Copper wire wound straight onto a stator's steel edges would short. One of these parts goes into each end of the stack and lines its slots. Datum: the stack's end face and axis; mm.
- Stack: 67 ±0.25 long; eight poles 7.5 wide, 45° apart from 0°; slots reach 26.1 from the axis beside each pole and 27.05 at their own angles; mouths 2.2 wide, bore 36.2.
- Pole shoes: measured along the pole from the axis, their backs slope from 20.4 at the pole's flanks to 18.9 at 6.4 from its middle.
- Key notches: 1.6 across, 27.05 from the axis, at −22.5° and every 90°.
- Wire: 0.75; first turn centred 5.45 beside the pole's middle and 1.5 above the end face. It needs anchoring for winding.
- Circuit board: rests 6.2 above the end face. Its guide slots, on the slots' angles, have end centres 27.2 from the axis; 1.6 wide, the one at −22.5° 2.1.
- Room over the end face: 6.3 high, outside a 37.4 circle, inside an octagon 52.8 across flats; 8.3 at the slots' angles.
- Coils reach over 100 °C.
- 60,000 a year.

Long thin sleeves, fences and pins in one piece point to injection moulding. PA6-GF30 stands the coil's heat and the pull of the wire.

Eight sleeves reach 33 into the slots. Two parts thus fill 66 of the 67 stack and can't butt, even in the shortest one. The walls are 0.95 thick with only 0.55° of draft, since more would take room from the wire. Play in the slot is 0.03 at the end face.

A 0.8 flange covers the stack's end under the first turn. Inner and outer fences 6.2 high keep the wire in place, and the board rests on them.

Eight pins 8 high anchor the wire and later guide the board. Seven are 1.4 across and the one at −22.5° is 1.9, so the board fits one way only. A tapered rib below it, 1.4 across and 3 long, finds the stack's key notch.

The part in CadQuery (millimetres):

```python
"""Insulator."""

import math
import cadquery as cq

CORE_DRAFT = 2
LEAD_IN = 0.3
POLES = 8
POLE_PITCH = 360 / POLES
POLE_W, YOKE, SLOT_BOTTOM = 7.5, 26.1, 27.05  # pole width, and radii of the yoke behind a pole and behind a slot
SHOE_BACK = 20.4
SHOE_TIP = 18.9
SHOE_W = 12.8
INDEX_ANGLE = -POLE_PITCH / 2
INDEX_D = 1.4
INDEX_L = 3
SLEEVE_L, SLEEVE_WALL, SLEEVE_PLAY, SLEEVE_DRAFT, SLEEVE_MOUTH = 33, 0.95, 0.03, 0.55, 3
FLANGE_T, FENCE_H, FENCE_T = 0.8, 6.2, 1.1  # the fences hold the junction board 2 above the coils
INSULATOR_IN, INSULATOR_OUT = 18.9, 26.2
PIN_D, KEY_PIN_D, PIN_AT, PIN_H = 1.4, 1.9, 27.2, 8  # wire pins: they anchor the wire for winding, then guide and key the junction board


def tan(degrees):
    return math.tan(math.radians(degrees))


def turned(point, degrees):
    (x, y), angle = point, math.radians(degrees)
    return x * math.cos(angle) - y * math.sin(angle), x * math.sin(angle) + y * math.cos(angle)


POLE_ANGLES = [k * POLE_PITCH for k in range(POLES)]
SLOT_ANGLES = [angle + POLE_PITCH / 2 for angle in POLE_ANGLES]
PINS = [(turned((PIN_AT, 0), angle), KEY_PIN_D if angle == INDEX_ANGLE % 360 else PIN_D) for angle in SLOT_ANGLES]


def octagon(apothem, z=0):
    radius = apothem / math.cos(math.radians(POLE_PITCH / 2))
    return (
        cq.Workplane("XY", origin=(0, 0, z))
        .polyline([turned((radius, 0), angle) for angle in SLOT_ANGLES])
        .close()
    )


def slot_outline(inset, z=0):
    """A winding slot along x, without its mouth."""
    half_pitch = POLE_PITCH / 2
    shoe_slope = (SHOE_BACK - SHOE_TIP) / ((SHOE_W - POLE_W) / 2)
    apex = (SHOE_BACK + shoe_slope * POLE_W / 2) / (1 + shoe_slope * tan(half_pitch))
    root, heel = turned((YOKE, POLE_W / 2), -half_pitch), turned((SHOE_BACK, POLE_W / 2), -half_pitch)
    corner = (SLOT_BOTTOM, root[1] + (SLOT_BOTTOM - root[0]) / tan(half_pitch))
    side = [heel, root, corner]
    return (
        cq.Workplane("XY", origin=(0, 0, z))
        .polyline([(apex / math.cos(math.radians(half_pitch)), 0), *side, *[(x, -y) for x, y in reversed(side)]])
        .close()
        .offset2D(-inset, "intersection")
    )


def ring_of(*profile):
    """A solid turned about z from (diameter, z) corners."""
    return cq.Workplane("XZ").polyline([(d / 2, z) for d, z in profile]).close().revolve(360, (0, 0), (0, 1))


def sleeve_room():
    """What the mould's core leaves free in one slot: the room for the wire and the needle's way in."""
    rise = FENCE_H * tan(SLEEVE_DRAFT)
    room = slot_outline(SLEEVE_PLAY + SLEEVE_WALL - FLANGE_T * tan(SLEEVE_DRAFT), FLANGE_T).extrude(
        -SLEEVE_L - FLANGE_T, taper=SLEEVE_DRAFT
    )
    mouth = (
        cq.Workplane("XY", origin=(0, 0, FENCE_H))
        .center(SHOE_BACK + 0.5, 0)
        .rect(5, SLEEVE_MOUTH + 2 * rise)
        .extrude(-SLEEVE_L - FENCE_H, taper=SLEEVE_DRAFT)
    )
    return room.union(mouth)


def insulator_blank():
    """Flange, fences, pins, rib and eight solid sleeves; z = 0 lies on the stack's end."""
    rise = FENCE_H * tan(SLEEVE_DRAFT)
    fence_in = 2 * (INSULATOR_IN + FENCE_T)
    inner_fence = ring_of(
        (0, FLANGE_T), (fence_in, FLANGE_T), (fence_in - 2 * rise, FLANGE_T + FENCE_H), (0, FLANGE_T + FENCE_H)
    )
    trough = (
        octagon(INSULATOR_OUT - FENCE_T + rise, FLANGE_T + FENCE_H)
        .extrude(-FENCE_H, taper=SLEEVE_DRAFT)
        .cut(inner_fence)
    )
    bore = ring_of((0, 0), (2 * INSULATOR_IN, 0), (2 * (INSULATOR_IN + rise), FENCE_H), (0, FENCE_H))
    blank = octagon(INSULATOR_OUT).extrude(FENCE_H, taper=SLEEVE_DRAFT).cut(trough).cut(bore)
    for (x, y), d in PINS:
        top = d - 2 * PIN_H * tan(SLEEVE_DRAFT)
        pin = ring_of((0, FLANGE_T), (d, FLANGE_T), (top, PIN_H - 2 * LEAD_IN), (top - 2 * LEAD_IN, PIN_H), (0, PIN_H))
        blank = blank.union(pin.translate((x, y, 0)))
    rib = ring_of((0, -INDEX_L), (INDEX_D - 2 * INDEX_L * tan(CORE_DRAFT), -INDEX_L), (INDEX_D, 0), (0, 0))
    blank = blank.union(rib.translate((*turned((SLOT_BOTTOM, 0), INDEX_ANGLE), 0)))
    sleeve = slot_outline(SLEEVE_PLAY).extrude(-SLEEVE_L, taper=SLEEVE_DRAFT)
    for angle in SLOT_ANGLES:
        blank = blank.union(sleeve.rotate((0, 0, 0), (0, 0, 1), angle))
    return blank


insulator, room = insulator_blank(), sleeve_room()
for angle in SLOT_ANGLES:
    insulator = insulator.cut(room.rotate((0, 0, 0), (0, 0, 1), angle))

result = insulator
```
